Please design the seal between the two halves of an outdoor electrical case. It must keep out water jets (IP65) from −20 to +50 °C, and seal again after the case has been opened for service.

The front half has a groove whose centreline is a rectangle of 159 × 371 mm with 14 mm corner radii. The groove is 4.4 mm wide at the mouth, 4.2 mm near the bottom, and 5.5 mm deep. The rear half has a tongue on the same centreline, 2 mm wide and 2.8 mm high, which enters the groove until hard stops meet.

Six M4 screws close the case, three on each long side at 135 mm spacing. The short sides have none, so the seal must not need much force. It stays with the front half when the case is open. We need 20,000 a year.

With few screws and none on the short sides, the seal has to be soft. I take closed-cell EPDM sponge, which gives way in volume where solid rubber would have to bulge aside and push the halves apart.

The section is a plain round cord, 4 mm across. The tongue leaves 5.5 − 2.8 = 2.7 mm, so the cord is squeezed by 1.3 mm, or 32%. It has 0.2 mm of room on each side at the groove's mouth and drops in without stretching.

The cord is pressed as an endless ring on the groove's own centreline, corners included. A cut and glued cord would have a joint, which is a likely place for a leak. The mould's flash line is kept off the bands that touch tongue and groove. Adhesive in the groove holds the ring when the case is opened.

The model, in OpenSCAD:

```openscad
// Main gasket. With y up, the origin lies 205 mm below the ring's centre,
// in the mid-plane of the cord.

$fn = 96;

SEAL_W = 159;
SEAL_H = 371;
SEAL_R = 14;
BOX_Y = 205;
CORD = 4;
eps = 0.01;

// straight run of cord along y, centred
module run(length) {
    rotate([90, 0, 0])
        cylinder(d = CORD, h = length + 2 * eps, center = true);
}

// quarter turn of cord, from +x to +y
module corner() {
    rotate_extrude(angle = 90)
        translate([SEAL_R, 0])
            circle(d = CORD);
}

module seal(w, h, r) {
    for (side = [-1, 1]) {
        translate([side * w / 2, 0, 0])
            run(h - 2 * r);
        translate([0, side * h / 2, 0])
            rotate([0, 0, 90])
                run(w - 2 * r);
    }
    for (c = [[1, 1, 0], [-1, 1, 90], [-1, -1, 180], [1, -1, 270]])
        translate([c[0] * (w / 2 - r), c[1] * (h / 2 - r), 0])
            rotate([0, 0, c[2]])
                corner();
}

translate([0, BOX_Y, 0])
    seal(SEAL_W, SEAL_H, SEAL_R);
```
